Insulating body of a rail-mounted earth terminal. It carries a pre-assembled metal group, pressed in sideways. Datum: x from mid-length, y from the side where the metal enters, z from the rail's flanges.

- Wires from above at x = 28.4, 13.6 and -28.4: insulation to 4.7 mm, bare end 9 to 10 mm.
- Conductor: x ±31, y 0 to 5.35, top at z 20.5; 3.7 mm windows centred on y 3.5.
- Spring loops, 3.7 mm inside and 4.5 mm outside: x = 20.4, 5.6 and -20.4, z 25.3. A 3.5 x 0.6 mm screwdriver must reach each spring from above.
- Foot: y 1.7 to 3.5, with a 3.4 mm hole at x -7.6, z 5.4. To free the rail, its upturned tail (inner face x -30.7, top z -1.2) is drawn outward by screwdriver.
- Rail: top-hat, 35 ±0.3 mm wide with 1 mm flanges, centred on x -7.6; the foot's arms hook under both edges.
- 80 N upward pull on a wire.
- At most 7 mm of rail each in a row, 80 mm long, 45 mm high.
- Dry air to 55 °C.
- 500,000 a year, cheap.

Half a million cheap bodies with this much detail call for injection moulding, in flame-retardant PA6. I make it a back wall with ribs and leave the entry side open; the next block closes it, and the block whose open side ends the row needs an end cover. That gives 6 mm of rail, with 0.65 mm of wall behind the conductor.

The mould opens across the width with 0.6° of draft. One slide from the top cores the wire entries, which narrow into funnels that stop thick insulation, and the tool holes, which guide the blade.

Each spring loop sits round a teardrop boss in a round chamber, whose roof takes the pull on a wire. A 3.25 mm peg locates the foot, and two leaning lugs snap over its arms, with a window behind each so that the mould needs no further slide. The floor under the foot is cored from the back to 1.2 mm.

A slender leg at the left end carries the release tab, and a finger on it hooks behind the foot's tail. Pegs on the back, 1.2 mm high, enter sockets 1.6 mm deep in the next block.

The model, in FreeCAD:

```python
"""Housing. Here z starts at its lowest point, so the rail's flanges, the brief's datum, lie at z = RAIL_Z."""

import math

import FreeCAD as App
import Part
from FreeCAD import Vector

LENGTH, WIDTH, HEIGHT, PLAY = 70.8, 6, 36.5, 0.15
RAIL_X = -7.6
RAIL_Z = 6.1
PITCH, LOOP_X, LOOP_Z = 14.8, 20.4, 31.4
BAR_T = 0.9
BAR_R = 0.75
BAR_TOP = 26.6
BAR_END = 31
WINDOW_W = 3.7
BAR_UNDER, BAR_FOLD = BAR_TOP - BAR_T, BAR_R + BAR_T
BAR_BACK = BAR_FOLD + WINDOW_W
LIP_X = BAR_END - BAR_T
SKIRT_L = -17.8
SKIRT_R = 3
SKIRT_Z = 23.5
LIP_TOP = 25.6
FOOT_T, FOOT_Y, FOOT_TOP, ARM_UNDER = 0.9, 1.7, 15.3, 13.9
HOLE_D, HOLE_Z = 3.4, 11.5
PRONG_X = -11.9
ARM_X = -26.3
ARM_W = 0.8
TAIL_END = -31.5
TAIL_HOOK = -30.7
TAIL_TOP = 4.9
DRAFT, RIB, TOP, CREST, HEM = 0.6, 0.9, 41, RAIL_Z + HEIGHT, RAIL_Z + PLAY
UNDER_TOP, CEILING, SEAT, SHELF, SLOT_END = 40, 27, BAR_UNDER - PLAY, SKIRT_Z - PLAY, BAR_END + 2 * PLAY
FLOOR_Y, BOSS_Y, CATCH_Y, LUG_Y, EASE = BAR_BACK, 1.2, 2.5, FOOT_Y - PLAY / 3, 0.25
BED_Y = LUG_Y + 2 * FOOT_T + PLAY
CHANNEL_Z, GROOVE_Z, MARKER_Z = 35.4, 37.8, 39.7
TOE_X = ARM_X - 1.3  # the toe stops the left arms when their noses are clear of the widest rail
CROWN = [(-17.2, TOP), (-16.8, CREST, 0.2), (-16, CREST, 0.2), (-15.5, 41.4), (-15.5, CHANNEL_Z), (-13, CHANNEL_Z), (-13, 40.1, 0.2),
         (-11.1, 40.1, 0.2), (-11.1, CHANNEL_Z), (-8.6, CHANNEL_Z), (-8.6, 40.8), (-7.9, CREST, 0.2), (-6.9, CREST, 0.2), (-6.4, 41.4),
         (-6.9, 40.8), (-6.7, MARKER_Z), (-3.7, MARKER_Z, 0.2), (-3.7, GROOVE_Z, 0.2), (1.2, GROOVE_Z, 0.2), (1.2, MARKER_Z, 0.2),
         (4.2, MARKER_Z), (4.4, 40.7), (4.1, 41.7), (4.6, 41.7), (5.1, TOP)]
END = [(33.2, TOP, 1.2), (34.1, 36, 0.5), (32.4, 35.9), (33.1, 31), (34, 31.1), (34.1, 31.6), (34.9, 31.4, 0.3), (LENGTH / 2, 28, 8), (LENGTH / 2, 25, 8)]
BELLY = [(34.7, 19.5, 3), (32.4, 14.8, 3), (21.2, 14.8, 3), (18.6, 12.2, 3), (16.8, 4.2, 0.4), (13.6, 3.3, 0.4), (10.4, 4.2), (10.4, HEM),
         (TOE_X, HEM), (TOE_X, 4.7), (-27.9, 4.3), (-28.5, 4.3), (-29, 7.3), (-29.5, 12.6)]
RELEASE_LEG = [(-32.8, 12.6, 0.6), (TAIL_END - PLAY, 4.2, 5), (TAIL_END - PLAY, 1.6, 2), (-32.2, 0, 0.3), (-34.9, 0, 0.3), (-34.6, 3.7, 0.2),
               (-33.7, 3.7, 0.2), (-33.8, 1.1, 0.55), (-32.6, 1.1, 0.55), (-32.6, 4.8, 5), (-34, 14)]
PARTITIONS = [[(-16, 35), (-8, 35), (-8, 38), (-16, 38)], [(-4.2, 37.3), (1.7, 37.3), (1.7, 38.6), (-4.2, 38.6)]]  # behind channels and groove
TAB_WEB = [(-34.2, 0.5), (-32.3, 0.5), (-32.3, 3.5), (-34.2, 3.5)]  # ties the release tab to its leg, at the back
FINGER_X, FINGER_Z, FINGER_TOP = -29.4, TAIL_TOP - 1.2, 6.2
FINGER = [(TAIL_HOOK + PLAY / 3, FINGER_Z, 0.3), (FINGER_X, FINGER_Z, 0.3), (FINGER_X, FINGER_TOP, 0.6), (TAIL_HOOK + PLAY / 3, FINGER_TOP, 0.3)]
FINGER_WEB = [(-32.2, 1.8), FINGER[1], (FINGER_X, FINGER_TOP - 0.7), (FINGER_X - 0.7, FINGER_TOP),  # this corner stays within the finger
              (-31.9, FINGER_TOP, 0.4), (-32.2, 7.2)]
SIDE_POCKET = [(32.4, 29.9), (34.2, 30), (34.6, 26.5, 8), (33.8, 19.4, 0.3), (33, 19.4, 0.3), (32.5, 21.3), (32.5, 25.8), (31.9, 27.4), (32.4, 28.7)]
CROWN_POCKET = [(-19.9, UNDER_TOP), (-16.5, UNDER_TOP), (-16.5, CHANNEL_Z - RIB, 1), (-7.5, CHANNEL_Z - RIB, 1), (-7.5, MARKER_Z - RIB),
                (-4.7, MARKER_Z - RIB), (-4.7, GROOVE_Z - RIB, 1), (2.2, GROOVE_Z - RIB, 1), (2.2, MARKER_Z - RIB), (5.2, MARKER_Z - RIB),
                (6.1, 34), (3.5, 28.3), (-6.2, 28.3), (-6.2, 31.3, 2.7), (-21.6, 31.3)]
ENTRY_POCKET = [(17.4, UNDER_TOP), (20.1, UNDER_TOP), (20.8, 34), (17.5, 33)]
STEP_Z = 19.3
LEFT_POCKET = [(-23.6, SHELF - RIB), (-17.7, SHELF - RIB), (-17.7, STEP_Z, 0.7), (-16.8, STEP_Z), (-16.8, 17.1), (-26.6, 17.1, 5), (-28.3, 13.6),
               (-31, 13.6), (-31, 16.7), (-29.6, 16.7), (-25.9, STEP_Z), (-24.4, STEP_Z, 0.7)]
MIDDLE_POCKET = [(-6.2, SEAT - RIB), (2, SEAT - RIB), (2, SHELF - RIB), (8.8, SHELF - RIB), (9.6, STEP_Z, 0.7), (11.1, STEP_Z), (15.8, 16),
                 (17.7, 13), (16, 4.9), (13.9, 4.3), (14.9, 16.9, 4.8), (-7.5, 16.9), (-7.5, STEP_Z), (-6.2, STEP_Z, 0.7)]
RIGHT_POCKET = [(17.7, SHELF - RIB), (23.6, SHELF - RIB), (24.4, STEP_Z, 0.7), (25.9, STEP_Z), (29.5, 16.8), (31.9, 16.8), (30.9, 15.8),
                (20.8, 15.8, 3), (18.4, 13.6), (18, 16), (18.9, 17.4, 0.6), (17.7, 21)]
RAISED = [[(-22, 31.8), (7, 31.8), (7, TOP), (-22, TOP)], [(-32, 0), (17.8, 0), (17.8, 18.5), (-32, 18.5)]]
RECESS_DEPTH = 1.2  # behind the raised floors, for an even wall
BACK_RECESSES = [[(-16.5, 32.8, 0.4), (1.5, 32.8, 0.4), (1.5, 36.8, 0.4), (-7.5, 36.8, 0.4), (-7.5, 34.5, 0.4), (-16.5, 34.5, 0.4)],
                 [(-25, 7.4, 1), (10, 7.4, 1), (10, 17.4, 1), (-25, 17.4, 1)]]
BAR_ROOM = [(-SLOT_END, SHELF), (-SLOT_END, CEILING, 0.6), (-21, CEILING), (-21, 30.3), (-7.2, 30.3, 1.8), (-7.2, 27.2, 0.4), (-5, 27.2),
            (-4.8, 27.5), (-3.1, 27.5), (-2.9, 27.2), (1, 27.2), (1.2, 27.5), (3, 27.5), (3, 28.3), (1.7, 28.9), (1.7, 30.4), (6, 30.4),
            (6, CEILING), (16.7, CEILING), (16.7, 27.6), (17.4, 29.3), (18.6, 30.4), (21, 30.4), (21, CEILING), (SLOT_END, CEILING, 0.6),
            (SLOT_END, SHELF), (SKIRT_R - PLAY, SHELF), (SKIRT_R - PLAY, SEAT), (-7.2, SEAT), (-7.2, 20.1), (-16.7, 20.1),
            (-16.7, SEAT), (SKIRT_L + PLAY, SEAT), (SKIRT_L + PLAY, SHELF)]
CHAMBER_D, RING_D = 5.1, 7.1
CHAMBER = [(21.5, 32.5), (22.4, 32.9), (23.8, 30.9, 3), (25.4, 29.3, 1), (25.9, 27.9, 1), (27.1, CEILING, 1), (28, CEILING), (28, 26), (19.5, 26), (19.5, 30)]
WIRE_POCKET = [(SLOT_END, 24), (BAR_END + PLAY, 21.6), (32.6, 17.7), (29.7, 17.7), (26.1, STEP_Z + RIB), (25.2, STEP_Z + RIB), (24.3, 24)]
TEARDROP = [(18.8, 33, 1.4), (21.7, 33, 1.4), (21.7, 29.7, 4), (22.8, 27.2, 0.35), (20.8, 28, 0.6), (18.8, 30.8, 1.5)]
CORE_D, MARK_DEPTH = 1.1, 0.1  # small cored holes, and the ejector pins' marks
TEARDROP_HOLE, TEARDROP_MARK, TOE_MARK = (20.3, LOOP_Z, CORE_D), (20.9, 29.2, CORE_D), (-28.7, 12.6, 1.3)
STOP = [(23.3, 23), (25.5, 23), (24, SEAT), (23.3, SEAT)]  # backs the tongue under the screwdriver, at full opening
CATCH = [(16, BAR_TOP + PLAY), (19.6, BAR_TOP + PLAY), (19.6, 27.3), (17.7, 30.7), (16.9, 30.7), (16.5, 27.7), (16, 27.7)]
END_CATCH = [(LIP_X - 0.05, LIP_TOP + PLAY), (31.7, LIP_TOP + PLAY), (31.7, 27.3), (30.8, 27.3), (LIP_X - 0.05, 26)]
FOOT_BED = [(-8.4, 21), (-8.4, 16, 0.6), (13.8, 16, 3.9), (12.8, 2), (-26, 2), (-26, 5.7), (-27.7, 5.7), (-27.7, 16.2, 4.6), (-15.9, 16.2, 0.6), (-15.9, 21)]
BOSS_TOP_L, BOSS_TOP_R, BOSS_UNDER = FOOT_TOP - ARM_W - PLAY, ARM_UNDER - 0.2, 9.4
BOSSES = [[(-23.9, 13.9, 0.4), (-23.2, BOSS_TOP_L, 1.5), (-18.4, 14.1, 0.8), (-18.8, 10.4, 2), (-20.6, BOSS_UNDER, 1), (-22.4, BOSS_UNDER, 0.5)],
          [(2.4, BOSS_TOP_R, 0.5), (8.8, BOSS_TOP_R, 0.6), (8.7, BOSS_UNDER, 0.6), (4.6, BOSS_UNDER, 1)]]
HOLLOWS = [[(-21.5, 12.5), (-19.6, 12.5), (-19.8, 10.9, 0.8), (-20.7, 10.4), (-21.5, 10.4)], [(3.9, 12.5, 0.3), (7.7, 12.5), (7.6, 10.5), (5.1, 10.5, 0.3)]]
PRONG_RIB = [(PRONG_X - 1.1, 19.9, 0.3), (PRONG_X + 1.1, 19.9, 0.3), (PRONG_X + 1.1, 14.9, 1), (PRONG_X - 1.1, 14.9, 1)]
RIB_MARKS = [(PRONG_X, z, CORE_D) for z in (16.1, 18.6)]
LEDGE = [(RAIL_X - 3.3, 6.4), (RAIL_X + 3.3, 6.4), (RAIL_X + 3.3, 7.1), (RAIL_X - 3.3, 7.1)]
LUG_H = 2.3  # a lug leans, so that it laps its arm by 0.35 low down, where the arm gives easily
LUGS = [(-27.8, -26.7, ARM_X + 0.35, 5.9, -0.1), (13.3, 12.2, 11.3, 6.7, 0.55)]  # x of root, ramp and tip; lower z; lean
ENTRY_X, ENTRY_Y, ENTRY_R, ENTRY_Z, MOUTH, SLOT_W, FLARE = 28.4, 2.8, 2.7, 32, 0.2, 3.3, 0.7
BORE_R = ENTRY_R - (TOP - ENTRY_Z) * math.tan(math.radians(DRAFT))
FUNNEL = [(ENTRY_Z, ENTRY_Y, BORE_R, BORE_R), (30, 2.93, 2.45, 2.45), (CEILING - 0.3, BAR_FOLD + WINDOW_W / 2, 2, WINDOW_W / 2)]  # z, y and half axes
TOOL_Y, TOOL_HOLE = BAR_FOLD + WINDOW_W / 2, [(TOP, 22.8, 3.6, 3.8), (29.8, 23.8, 1.4, 3.6)]  # z, x, length and width
TOOL_RECESS, TOOL_RECESS_DEPTH = [(21, UNDER_TOP), (24, UNDER_TOP), (24, 33), (23.6, 33), (22.2, 34.6)], 0.4
UPPER_SOCKETS, LOWER_SOCKETS = [(side * 32.3, 37.7, 1.6) for side in (-1, 1)], [(-32.1, 14.8, 2), (16.7, 14.7, 2)]  # x, z, diameter
SOCKET_DEPTH, PEG_H = 1.6, 1.2  # the pegs on the back


def mirrored(rows):
    return [(-x, *rest) for x, *rest in rows]


def at_clamps(rows):
    """The rows as they stand at the right, middle and left clamp."""
    return [rows, [(x - PITCH, *rest) for x, *rest in rows], mirrored(rows)]


def polygon_face(*points):
    return Part.Face(Part.makePolygon([*points, points[0]]))


def cap_face(corners):
    """The flat face within corners that are each one point, or the start, middle and end of an arc."""
    edges = []
    for i, corner in enumerate(corners):
        edges.append(Part.LineSegment(corners[i - 1][-1], corner[0]).toShape())
        if len(corner) == 3:
            edges.append(Part.Arc(*corner).toShape())
    return Part.Face(Part.Wire(edges))


def draft_levels(y0, y1, ease):
    """The y and the inset of a drafted wall at its ends, and where the chamfer of its end at y1 starts."""
    draft = math.radians(DRAFT)
    inset = abs(y1 - y0) * math.tan(draft)
    if not ease:
        return [(y0, 0), (y1, inset)]
    chamfer_y = y1 + math.copysign(ease * math.cos(draft), y0 - y1)
    return [(y0, 0), (chamfer_y, inset - ease * math.sin(draft)), (y1, inset + ease)]


def drafted_prism(rows, y0, y1, ease=0):
    """The outline of (x, z, corner radius) from y0 to y1, with flat and conical walls."""
    levels = [(Vector(0, y, 0), d) for y, d in draft_levels(y0, y1, ease)]
    points = [Vector(row[0], 0, row[1]) for row in rows]
    turning = sum(points[i - 1].cross(points[i]).y for i in range(len(points)))
    up = Vector(0, -1 if turning > 0 else 1, 0)

    rims, walls = [[] for _ in levels], []
    for i, (point, row) in enumerate(zip(points, rows)):
        before = (point - points[i - 1]).normalize()
        after = (points[(i + 1) % len(points)] - point).normalize()
        n0, n1 = before.cross(up), after.cross(up)  # into the outline
        miter = (n0 + n1) * (1 / (1 + n0.dot(n1)))
        radius = row[2] if len(row) > 2 else 0
        if not radius:
            for corners, (level, d) in zip(rims, levels):
                corners.append([point + miter * d + level])
            continue

        # A rounded corner keeps its axis, and its wall is part of a cone
        axis = before.cross(after)
        bend = radius if axis.dot(up) < 0 else -radius
        centre = point + miter * bend
        middle = Vector(miter).normalize()
        for corners, (level, d) in zip(rims, levels):
            corners.append([centre + n * (d - bend) + level for n in (n0, middle, n1)])
        for j in range(1, len(levels)):
            profile = polygon_face(centre + levels[j - 1][0], rims[j - 1][-1][0], rims[j][-1][0], centre + levels[j][0])
            sector = profile.revolve(centre, axis, math.degrees(before.getAngle(after)))
            walls.append(next(face for face in sector.Faces if not isinstance(face.Surface, Part.Plane)))

    for first, last in zip(rims, rims[1:]):
        for i in range(len(points)):
            walls.append(polygon_face(first[i - 1][-1], first[i][0], last[i][0], last[i - 1][-1]))
    shell = Part.Compound([cap_face(rims[0]), cap_face(rims[-1]), *walls])
    shell.sewShape()
    solid = Part.makeSolid(shell)
    if solid.Orientation == "Reversed":  # the shell itself has to face outwards
        shell.reverse()
        solid = Part.makeSolid(shell)
    return solid


def drafted(tables, y0, y1, ease=0):
    """Each outline extruded from y0 to y1, narrowing by the mould's draft; ease chamfers the end at the open face."""
    return [drafted_prism(rows, y0, y1, ease) for rows in tables]


def make_cone(r0, r1, height, base, axis, seam):
    """A cone from base along axis, with its seam on the side that seam points to; both are unit vectors."""
    cone = Part.makeCone(r0, r1, height)
    cone.Placement = App.Placement(base, App.Rotation(seam, axis.cross(seam), axis))
    return cone


def drafted_discs(tables, y0, y1, ease=0):
    """The same for each row of (x, z, diameter)."""
    levels = draft_levels(y0, y1, ease)
    axis = Vector(0, 1 if y1 > y0 else -1, 0)
    seam = Vector(1, 0, -1).normalize()  # where rings and chambers have no wall, so that no wall is split
    solids = []
    for rows in tables:
        for x, z, d in rows:
            for (start, inset0), (end, inset1) in zip(levels, levels[1:]):
                solids.append(make_cone(d / 2 - inset0, d / 2 - inset1, abs(end - start), Vector(x, start, z), axis, seam))
    return solids


def rectangle(x, y, z, length, width):
    x0, x1, y0, y1 = x - length / 2, x + length / 2, y - width / 2, y + width / 2
    return Part.makePolygon([Vector(x0, y0, z), Vector(x1, y0, z), Vector(x1, y1, z), Vector(x0, y1, z), Vector(x0, y0, z)])


def make_entries():
    """What is cored from the top: three wire entries with mouth, side slot and funnel, and their tool holes."""
    up = Vector(0, 0, 1)
    seam = Vector(math.cos(math.radians(70)), -math.sin(math.radians(70)), 0)  # within the side slot
    bore = make_cone(BORE_R, ENTRY_R, TOP - ENTRY_Z, Vector(ENTRY_X, ENTRY_Y, ENTRY_Z), up, seam)
    mouth = make_cone(ENTRY_R - MOUTH, ENTRY_R + MOUTH, 4 * MOUTH, Vector(ENTRY_X, ENTRY_Y, TOP - 3 * MOUTH), up, seam)
    funnel = Part.makeLoft([Part.Wire(Part.Ellipse(Vector(ENTRY_X, y, z), a, b).toShape()) for z, y, a, b in FUNNEL], True, True)

    # The side slot flares at the top, and its floor slopes into the funnel
    sections = [(TOP, 0, SLOT_W + FLARE), (TOP - FLARE, 0, SLOT_W + 0.2), (ENTRY_Z, 0, SLOT_W), (ENTRY_Z - 2, 1.5, SLOT_W - 0.1)]
    slot = Part.makeLoft(
        [rectangle(ENTRY_X, (front + ENTRY_Y) / 2, z, width, ENTRY_Y - front) for z, front, width in sections], True, True)
    tool_hole = Part.makeLoft([rectangle(x, TOOL_Y, z, length, width) for z, x, length, width in TOOL_HOLE], True)

    entry = bore.fuse(mouth).fuse(funnel).fuse(slot).fuse(tool_hole)
    return [entry, entry.translated(Vector(-PITCH, 0, 0)), entry.mirror(Vector(0, 0, 0), Vector(1, 0, 0))]


def make_rooms():
    """What is cored from the open face: the pockets, and the rooms of busbar, springs, wires and foot."""
    pockets = [CROWN_POCKET, ENTRY_POCKET, LEFT_POCKET, MIDDLE_POCKET, RIGHT_POCKET, SIDE_POCKET, mirrored(SIDE_POCKET)]
    rings = [*at_clamps([(LOOP_X, LOOP_Z, RING_D)]), [(x, z, d + 2 * RIB) for x, z, d in LOWER_SOCKETS]]
    first, *others = drafted(pockets, 0, FLOOR_Y)
    return (
        first.fuse(others)
        .cut(drafted_discs(rings, FLOOR_Y, 0))
        .cut(drafted(RAISED, WIDTH, BED_Y))
        .fuse(drafted([BAR_ROOM, *at_clamps(CHAMBER), *at_clamps(WIRE_POCKET)], 0, FLOOR_Y))
        .fuse(drafted_discs(at_clamps([(LOOP_X, LOOP_Z, CHAMBER_D)]), 0, FLOOR_Y))
        .fuse(drafted([FOOT_BED], 0, BED_Y))
        .cut(drafted(at_clamps(TEARDROP), FLOOR_Y, 0, EASE))
        .cut(drafted([*at_clamps(CATCH), *at_clamps(STOP)], FLOOR_Y, CATCH_Y))
        .cut(drafted([END_CATCH, mirrored(END_CATCH)], FLOOR_Y, BAR_FOLD))
    )


housing = (
    drafted_prism([*CROWN, *END, *BELLY, *RELEASE_LEG, *mirrored(END)[::-1]], WIDTH, 0)
    .fuse(drafted([*PARTITIONS, TAB_WEB], WIDTH, FLOOR_Y))
    .cut(make_rooms())
    .cut(make_entries())
    .cut(drafted(at_clamps(TOOL_RECESS), 0, TOOL_RECESS_DEPTH))
)

# Bosses, rib, ledge and peg that carry the foot
housing = (
    housing.fuse(drafted([*BOSSES, PRONG_RIB], BED_Y, BOSS_Y, EASE))
    .fuse(drafted([LEDGE], BED_Y, BOSS_Y))
    .cut(drafted(HOLLOWS, BOSS_Y, BED_Y))
    .fuse(drafted_discs([[(RAIL_X, HOLE_Z, HOLE_D - PLAY)]], BED_Y, FOOT_Y - EASE, EASE))
)

# Snap lugs over the foot's arms
for root, ramp, tip, z, lean in LUGS:
    section = polygon_face(*[Vector(x, y, z) for x, y in ((root, 0), (ramp, 0), (tip, BOSS_Y), (tip, LUG_Y), (root, LUG_Y))])
    housing = housing.fuse(section.extrude(Vector(lean, 0, LUG_H)))

# Cored from the back: the recesses, and a window behind each snap lug
windows = [[(x + lean * up / LUG_H, z + up) for x, up in ((root, -PLAY), (tip, -PLAY), (tip, LUG_H + PLAY), (root, LUG_H + PLAY))]
           for root, _, tip, z, lean in LUGS]
housing = housing.cut(drafted(BACK_RECESSES, WIDTH, WIDTH - RECESS_DEPTH)).cut(drafted(windows, WIDTH, LUG_Y))

# Finger of the release leg
housing = housing.fuse(drafted([FINGER_WEB], WIDTH, BED_Y)).fuse(drafted([FINGER], WIDTH, FOOT_Y - EASE, EASE))

# Cored holes, ejector marks, sockets and pegs
housing = (
    housing.cut(drafted_discs([[(RAIL_X, HOLE_Z, CORE_D)], *at_clamps([TEARDROP_HOLE])], 0, BED_Y))
    .cut(drafted_discs([*at_clamps([TEARDROP_MARK]), [TOE_MARK]], 0, MARK_DEPTH))
    .cut(drafted_discs([RIB_MARKS], BOSS_Y, BOSS_Y + MARK_DEPTH))
    .cut(drafted_discs([UPPER_SOCKETS, LOWER_SOCKETS], 0, SOCKET_DEPTH))
    .fuse(drafted_discs([[(x, z, d - PLAY) for x, z, d in UPPER_SOCKETS + LOWER_SOCKETS]], WIDTH, WIDTH + PEG_H))
)

result = housing.removeSplitter()
Part.show(result)
```
